A robot's electronics, under 0.5 kg in all, are to be wired on the bench and dropped in as one unit. This part carries them; 500 a year. Positions (x, y) in mm from the robot's middle.
- It rests on two cross members at y = 34 and 124. M4 threads in them: (±63.5, 34) and (±37, 124) for fixing; (±100, 34) and (±63.5, 124) for cable clips.
- Control board, M3 holes 72 × 62 about (−78, 84), and motor driver, 50 × 68 about (2, 92), both 10 mm above the members.
- M4 points: fuse block (46, 66) and (114, 66); relays (49, 118), (78, 118), (107, 118); resistor (48, 32).
- Neighbours: battery to y = 20; its strap's foot covers x = ±20 to y = 43; belts at x = ±129; a motor bracket from y = 144.
- Vibration; no hand can reach underneath once it is in.

The members carry it at both ends of a 90 mm span and the load is light, so a flat plate will do. I take 1.9 mm aluminium, which is light and needs no coating inside the body. Laser cutting makes it in one operation with no bends.

Since nobody can hold a nut underneath, every fixing point is pressed into the plate: 4.2 mm holes for eight M3 standoffs, which hold board and driver 10 mm above the members, and 4 mm holes for six M4 studs.

The plate is 244 mm wide, which leaves 7 mm to each belt, and runs from y = 25 to 134, clear of battery and motor. A notch 44 mm wide and 22 mm deep lets the battery strap's foot sit directly on the member, so battery and tray come out separately. The screw holes over the members are 5.2 mm for M4, because the members are welded in and their threads won't be exactly in place.

The part in build123d (millimetres):

```python
"""Tray."""

from build123d import *

DECK_T = 1.9
WIDE = 5.2  # for M4 screws that meet their nuts across bends or welds
CLINCH = {3: (4.2, 6.3, 1.5), 4: (5.4, 7.9, 2)}  # clinch nuts: shank, body, height
CROSS_Y = (-124, 34, 124)
CROSS_L = 244
STRAP_W = 40
TRAY_X = CROSS_L / 2
TRAY_SCREW_X = (63.5, 37)
CLIP_SCREW_X = 100
BOARD_HOLES = (72, 62)
BOARD_AT = (-78, 84)
DRIVER_AT, DRIVER_HOLES = (2, 92), (50, 68)
FUSES_AT, FUSE_HOLES = (80, 66), 68
RELAYS_AT, RELAY_TAB = [(49, 97), (78, 97), (107, 97)], 21
PRECHARGE_AT = (48, 44.5)
PRECHARGE_TAB = -12.5
SIDES = (1, -1)


def flipped(corners):
    return [(-c[0], *c[1:]) for c in corners]


def both(corners):
    """A symmetric outline from its +x half."""
    return [*corners, *flipped(corners)[::-1]]


TRAY_SCREWS = [(s * x, y) for x, y in zip(TRAY_SCREW_X, CROSS_Y[1:]) for s in SIDES]
CLIP_SCREWS = [(s * x, y) for x, y in zip((CLIP_SCREW_X, CLIP_SCREW_X, TRAY_SCREW_X[0]), CROSS_Y) for s in SIDES]
STANDOFFS = [(x + i * w / 2, y + k * h / 2) for (x, y), (w, h) in ((BOARD_AT, BOARD_HOLES), (DRIVER_AT, DRIVER_HOLES)) for i in SIDES for k in SIDES]
TRAY_STUDS = [*[(FUSES_AT[0] + s * FUSE_HOLES / 2, FUSES_AT[1]) for s in SIDES], *[(x, y + RELAY_TAB) for x, y in RELAYS_AT], (PRECHARGE_AT[0], PRECHARGE_AT[1] + PRECHARGE_TAB)]

front, rear, notch = CROSS_Y[1] - 9, CROSS_Y[2] + 10, STRAP_W / 2 + 2
with BuildPart() as tray:
    with BuildSketch() as plan:
        Polygon(*both([(notch, front + 22), (notch, front), (TRAY_X, front), (TRAY_X, rear)]), align=None)
        fillet(plan.vertices(), 3)
        for holes, d in ((TRAY_SCREWS + CLIP_SCREWS[2:], WIDE), (STANDOFFS, CLINCH[3][0]), (TRAY_STUDS, 4)):
            with Locations(*holes):
                Circle(d / 2, mode=Mode.SUBTRACT)
    extrude(amount=DECK_T)

result = tray.part
```
